Please design the nut that turns a screw's rotation into push in a prosthetic hand's finger and thumb drives. The datum is the screw's axis.

The screw is hardened steel with a right-hand square thread: 4 mm outside, 3 mm at the root, 1 mm lead, lands 0.46 mm wide. The nut travels about 8 mm in a slot 8.1 mm wide, whose flat roof is 2.95 mm above the axis.

Two push links, each 1 mm thick with a 2.53 mm eye, must hinge on the nut, one on each side, on a line square through the screw's axis. They tilt by up to 10 degrees. At overload they bring 1,490 N along the screw, and with the tilt about 260 N toward the roof. The screw must not take that side load. With the finger shut, the thread ends 1.2 mm past the hinge line. Greased; 1,500 a year.

The links need a hinge on the screw's own axis, or they would tip the nut. That suggests a small barrel lying across the screw, with a trunnion at each end. It is turned in phosphor bronze, which slides well on hardened steel.

The barrel is 6.5 mm across and 5.8 mm long. Trunnions of 2.5 mm stand out 1.05 mm, enough for a 1 mm link, and end at 7.9 mm in the 8.1 mm slot. At overload each one shears at 745 / 4.9 = 152 MPa.

Two flats are milled 2.9 mm from the axis. The upper one slides 0.05 mm under the roof, so the roof takes the side push and the screw hardly bends.

The thread is chased across the barrel between the flats: 3.1 mm bore, 4.1 mm root, grooves 0.5 mm wide for the screw's 0.46 mm lands. With the finger shut about four turns carry the load, 5 mm² each, so 1,490 N press with 75 MPa.

CAD program (CadQuery, mm):

```python
"""Drive nut, lying on its side: the screw's axis is X, the trunnions lie along Z, and the roof is toward -Y."""

import cadquery as cq

SCREW_LEAD = 1
NUT_BORE = 3.1
NUT_ROOT = 4.1
NUT_GAP = 0.5
TRUNNION_D = 2.5
NUT_D = 6.5
NUT_HALF = 2.9
NUT_FLAT = 2.9

NUT_END = [(0, 3.95), (TRUNNION_D / 2 - 0.15, 3.95), (TRUNNION_D / 2, 3.8), (TRUNNION_D / 2, NUT_HALF), (NUT_D / 2 - 0.2, NUT_HALF), (NUT_D / 2, NUT_HALF - 0.2)]
NUT_PROFILE = [(r, -z) for r, z in NUT_END] + NUT_END[::-1]


def thread_turn(corners, lead):
    """One turn of a right-handed groove about Z, from the (radius, z) corners of its section."""
    helix = cq.Wire.makeHelix(lead, lead, corners[0][0])
    return cq.Workplane("XZ").polyline(corners).close().sweep(helix, isFrenet=True)


def square_groove(d0, d1, width):
    return thread_turn([(d0 / 2, -width / 2), (d1 / 2, -width / 2), (d1 / 2, width / 2), (d0 / 2, width / 2)], SCREW_LEAD)


turn = square_groove(NUT_BORE - 0.2, NUT_ROOT, NUT_GAP)
bore = (
    cq.Workplane(cq.Plane(origin=(-4, 0, 0), xDir=(0, 0.6, 0.8), normal=(1, 0, 0)))
    .circle(NUT_BORE / 2)
    .extrude(8)
)
nut = (
    cq.Workplane("YZ")
    .polyline(NUT_PROFILE)
    .close()
    .revolve(360, (0, 0, 0), (0, 1, 0))
    .intersect(cq.Workplane("XY").box(10, 2 * NUT_FLAT, 10))
    .cut(bore)
)
for k in range(-4, 4):
    place = cq.Plane.named("YZ", origin=(k * SCREW_LEAD, 0, 0)).location
    nut = nut.cut(cq.Workplane(obj=turn.val().moved(place)))

result = nut
```
